Under the steel load plate of a powered machinery skate, this piece stiffens the plate beneath a ring-shaped thrust bearing, 200 to 250 mm in diameter, which carries up to 147 kN. It spans the 270.5 mm between two upright steel walls, about 90 mm from the bearing's axis, and meets the flat underside of the plate, which is 13 mm thick at mid-span. Gearboxes and motors leave it a space 44 mm wide and 33 mm deep, and a 14 mm motor cable crosses it at right angles, 52 mm to one side of mid-span with its axis 31 mm below the plate; 800 are needed a year.

The rib must add stiffness in a shallow space and let a cable through. Plate of S355, 19.05 mm thick, is laser-cut to the whole shape and welds to plate and walls. Its length of 270.3 mm leaves 0.1 mm at each end for fitting.

Height counts most, so it takes 31 of the 33 mm. With the plate above, it forms a tee 44 mm deep. The cable would foul a straight lower edge, so an arch of 32 mm radius rises 9 mm over it and clears it by about 2 mm. That leaves 22 mm of height at one place only. A rib 22 mm high throughout would have (22/31)³ = 36 % of the stiffness, taken by itself. A round arch also has no sharp corner at its crown, where the rib is lowest.

CAD program (CadQuery, mm):

```python
"""Cross rib. It spans from one inner wall to the other, between gearheads and motors.

Drawn lying flat: x runs along the span from its middle, y up from the lower edge, which is 31 below the plate, and z through the thickness.
"""

import cadquery as cq

WALL = 12.7
OUTER_X = 322  # outside of a side wall
BAY = 155  # clear width of a roller bay
BAY_X = OUTER_X - WALL - BAY
INNER_T = 19.05  # the inner walls take the side force of steering
CENTRE_X = BAY_X - INNER_T
WELD_GAP = 0.1
CROSS_T = INNER_T
CROSS_H = 31
ARCH_H, ARCH_R = 9, 32  # in each rib, over the rear motor's lead
OUTLET_X = 52

result = (
    cq.Workplane("XY")
    .box(2 * (CENTRE_X - WELD_GAP), CROSS_H, CROSS_T, centered=(True, False, False))
    .cut(
        cq.Workplane("XY")
        .center(OUTLET_X, ARCH_H - ARCH_R)
        .circle(ARCH_R)
        .extrude(CROSS_T)
    )
)
```
